- Carries the aiming mark of a small sighting telescope that centres a surveying instrument over a ground point. It must move along the tube for focusing without turning or shifting sideways.
- Datum: the tube's outer end; outward is positive.
- Tube: 6 mm reamed bore, 32 mm deep. A spring, 5.7 mm across, fills the bottom 10 mm and pushes outward with 1.5 to 2 N.
- An M2 set screw enters from the side at -17 mm. Its tip is 1.9 mm from the axis.
- The focusing ring stops the slide at +3 mm with a shoulder open to 5.5 mm, inside a 7.2 mm bore. It moves from 0.3 mm inward to 2.2 mm outward.
- Mark: glass, 5 x 1.5 mm, its inner face at +1.3 mm, lit from behind.
- Sideways play of the mark: under 0.01 mm either way.
- -20 to +50 °C. 3,000 a year.

Sideways play decides everything here, so the slide is a long ground cylinder in stainless 303, lapped to its own tube with 0.01 mm of clearance.

It is 25 mm long. With the ring fully out, 19.8 mm still lies in the bore and the mark stands 3.5 mm beyond it. The mark can then shift by 0.005 × (1 + 2 × 3.5/19.8) = 0.007 mm either way.

The head is 7 mm across, so the ring's shoulder has a rim to press on. It begins 0.4 mm beyond the tube's end, which leaves 0.1 mm when the ring is fully in.

A 4 mm bore lets the light through, and a 5.1 mm recess, 1.7 mm deep, takes the glass below the rim.

The set screw runs in a slot 2.1 mm wide and 4.9 mm long. That stops rotation and covers the 2.5 mm of travel with room at both ends.

CAD program (FreeCAD, mm):

```python
"""Reticle slide, along z, which points outward. The tube's outer end, the brief's datum, is at z = 106."""

import math
import FreeCAD as App
import Part
from FreeCAD import Vector


def rise(run, angle):
    return run * math.tan(math.radians(angle))


PLUMMET_RETICLE_AT = 107.3
PLUMMET_PLAY = 0.3
RING_TRAVEL = 2.2
STOP_PIN = 2
TUBE_END = PLUMMET_RETICLE_AT - 1.3
SLIDE_D = 6
SLIDE_PLAY = 0.01
SLIDE_START = 84
SLIDE_KEY_AT = 89
SLIDE_END = PLUMMET_RETICLE_AT + 1.7
SLIDE_HEAD = 7
SLIDE_CHAMFER = 0.1
SLIDE_BORE = 4
MARK_D = 5
KEY_SLOT = (STOP_PIN + 0.1, STOP_PIN + PLUMMET_PLAY + RING_TRAVEL + 0.4, STOP_PIN / 2, (0, SLIDE_KEY_AT + (PLUMMET_PLAY - RING_TRAVEL) / 2))
KEY_SLOT_FLOOR = 1.5

# Half section: up the outside, then down the bores
body_r = (SLIDE_D - SLIDE_PLAY) / 2
head_r = SLIDE_HEAD / 2
head_at = TUBE_END + PLUMMET_PLAY + 0.1
bore_r = SLIDE_BORE / 2
seat_r = (MARK_D + 0.1) / 2
c = SLIDE_CHAMFER
section = [
    (body_r - c, SLIDE_START),
    (body_r, SLIDE_START + c),
    (body_r, head_at),
    (head_r - c, head_at),
    (head_r, head_at + c),
    (head_r, SLIDE_END - c),
    (head_r - c, SLIDE_END),
    (seat_r, SLIDE_END),
    (seat_r, PLUMMET_RETICLE_AT),
    (bore_r, PLUMMET_RETICLE_AT - rise(seat_r - bore_r, 31)),  # left by the drill's point
    (bore_r, SLIDE_START),
]
points = [Vector(r, 0, z) for r, z in section]
profile = Part.Face(Part.makePolygon(points + points[:1]))
slide = profile.revolve(Vector(0, 0, 0), Vector(0, 0, 1), 360)

# Key slot, through the wall on the +x side
w, h, r, (y, z) = KEY_SLOT
slot = Part.makeBox(SLIDE_D - KEY_SLOT_FLOOR, w, h, Vector(KEY_SLOT_FLOOR, y - w / 2, z - h / 2))
slot = slot.makeFillet(r, [e for e in slot.Edges if e.BoundBox.XLength > 1 and e.BoundBox.YLength < 0.1 and e.BoundBox.ZLength < 0.1])

result = slide.cut(slot)
Part.show(result)
```
